- Forms the outer wall and roof of the box that holds two wheels on one side of a 323 kg switchgear truck.
- Datum: x to the rear from the pole row, y outward from the truck's side, z from the floor (mm).
- Inner wall: a flat plate with its outer face at y 4, x -255 to 314, z 48 to 178, less a step of 46 x 20 in its lower rear corner.
- Wheels: 150 in diameter, 31 wide at the hub, centred at y 20. Their 16 mm axles lie at x -166 and 205, z 75, and pass through both walls.
- Four M10 cap screws, heads 16 across, sit in the inner wall at x -68 and 89, z 75 and 114. They are tightened from outside.
- A packing block needs an M8 fixing at x -42, z 120. A second block, 31.5 thick, fills the rear end between the walls.
- Load: if the truck rocks on two wheels, 1,580 N each.
- Room: a rail above z 205.
- Edges are touched; the tumbler takes 300 mm. 600 a year.

One bent sheet gives both the wall and the roof. Welded to the inner wall, it makes a channel that is open below for the wheels. It is 4 mm S235, laser-cut, 569 mm long and bent once.

- **Width:** the outer wall's inner face lies at y 36, so the channel is 32 mm wide and leaves each hub 0.5 mm a side.
- **Roof:** its underside at z 174 clears the wheels by 24 mm.
- **Axle holes:** 16 mm, in line with those in the inner wall. Each wall takes half a wheel's load: 790 N / (16 x 4 mm) = 12 MPa.
- **Access:** four 23 mm holes let the 16 mm screw heads and the key through.
- **Other cuts:** a 9 mm hole for the packing block's bolt, a 6 mm hole, and a step of 46 x 20 mm in the lower rear corner, like the inner wall's.
- **Edges:** broken 0.3 mm by brush, as the piece does not fit the tumbler.

CAD program (CadQuery, mm):

```python
"""Near carrier. x and z are the brief's; y has the opposite sign, so that outward is -y."""

import cadquery as cq

EDGE_BREAK = 0.3  # on cut edges that a hand meets, and in holes over 20; sheets that are too large for the tumbler are brushed at the bench
SHEET = 4
WHEEL_D = 150
WHEEL_X = (-166, 205)
CARRIER_X, CARRIER_Z, CARRIER_WIDTH, CARRIER_STEP = (-255, 314), (48, 178), 40, (268, 68)
CARRIER_BOLTS = [(x, z) for x in (-68, 89) for z in (75, 114)]
CARRIER_HOLE = (15, 109)
AXLES = [(x, WHEEL_D / 2) for x in WHEEL_X]
AXLE_HOLE = 16
SIDE_BLOCK_BOLT = (-42, 120)

# The bend has an inner radius of one thickness, so it starts two thicknesses in from the outside
BEND_Y, BEND_Z = 2 * SHEET - CARRIER_WIDTH, CARRIER_Z[1] - 2 * SHEET


def drill(d, places):
    """Cutter for holes through the upright web."""
    return cq.Workplane("XZ").pushPoints(places).circle(d / 2).extrude(2 * CARRIER_WIDTH)


def is_cut_edge(edge):
    """The edges of the sheet's outline and holes, on both of its faces and round its bend."""
    centre = edge.Center()
    across_sheet = edge.Length() < SHEET + 0.01
    along_bend = edge.geomType() == "LINE" and centre.y < BEND_Y + 0.01 and centre.z > BEND_Z - 0.01
    return not across_sheet and not along_bend


# Folded sheet
carrier = (
    cq.Workplane("YZ", origin=(CARRIER_X[0], 0, 0))
    .moveTo(-SHEET, CARRIER_Z[1])
    .lineTo(BEND_Y, CARRIER_Z[1])
    .tangentArcPoint((-CARRIER_WIDTH, BEND_Z), relative=False)
    .lineTo(-CARRIER_WIDTH, CARRIER_Z[0])
    .lineTo(SHEET - CARRIER_WIDTH, CARRIER_Z[0])
    .lineTo(SHEET - CARRIER_WIDTH, BEND_Z)
    .tangentArcPoint((BEND_Y, CARRIER_Z[1] - SHEET), relative=False)
    .lineTo(-SHEET, CARRIER_Z[1] - SHEET)
    .close()
    .extrude(CARRIER_X[1] - CARRIER_X[0])
)

# Step in the lower edge
step = (
    cq.Workplane("XZ", origin=(CARRIER_STEP[0], 0, 0))
    .rect(CARRIER_X[1] - CARRIER_STEP[0], CARRIER_STEP[1], centered=False)
    .extrude(2 * CARRIER_WIDTH)
)
carrier = carrier.cut(step)

# Large holes are brushed together with the outline
carrier = carrier.cut(drill(23, CARRIER_BOLTS))
carrier = carrier.edges().filter(is_cut_edge).chamfer(EDGE_BREAK)

# Small holes keep sharp edges
result = (
    carrier
    .cut(drill(AXLE_HOLE, AXLES))
    .cut(drill(9, [SIDE_BLOCK_BOLT]))
    .cut(drill(6, [CARRIER_HOLE]))
)
```
